Litter swept rearward by a robot's 88 mm brush roller has to pass from the floor onto a metal ramp without falling into the gap between them, and this part bridges that gap. Its seat slopes at 35 degrees on the underside of the ramp's nose: 13 mm of flat face, whose last 5 mm form a pocket 2 mm high. The room between the ends is 404 mm. The seat's plane passes 45.3 mm from the roller's axis, which is 44 mm above the floor; the flat face runs from 13 to 26 mm up the slope from the point nearest that axis. The head then sinks 2 mm when cleaning. Grit, hair and 10 mm door sills pass under it at up to 1 m/s. One is fitted per machine, for 2,000 machines a year, and it is replaced when worn.

Metal this close to the floor would catch on sills, so the lip has to bend: 2 mm EPDM sheet, which fills the pocket. A plain strip needs no mould. It is cut on a steel-rule die and bonded in.

It is 403.6 mm long, 0.2 mm short at each end. Across the slope it measures 34.5 mm: 13 mm lie on the seat and 21.5 mm reach freely toward the floor.

With the head at its nominal height, the lower edge ends 0.4 mm above the floor. When the head sinks by 2 mm, the edge is pressed up by about 1.6 mm and follows the floor lightly.

At nominal height its upper face keeps 1.3 mm from the bristles at the closest point. Pressed up, the edge comes within a few tenths of a millimetre of them, so whether it rubs has to be tested, and so has its life on gritty floors.

The model, in CadQuery:

```python
"""Floor lip. Flat; its y runs up the slope from the point nearest the roller's axis, and its upper face, z = 2, lies on the seat."""

import cadquery as cq

HEAD_HALF = 203
LIP = (-8.5, 26)
LIP_T = 2

result = (
    cq.Workplane("XY")
    .center(0, (LIP[0] + LIP[1]) / 2)
    .rect(2 * (HEAD_HALF - 1.2), LIP[1] - LIP[0])
    .extrude(LIP_T)
)
```
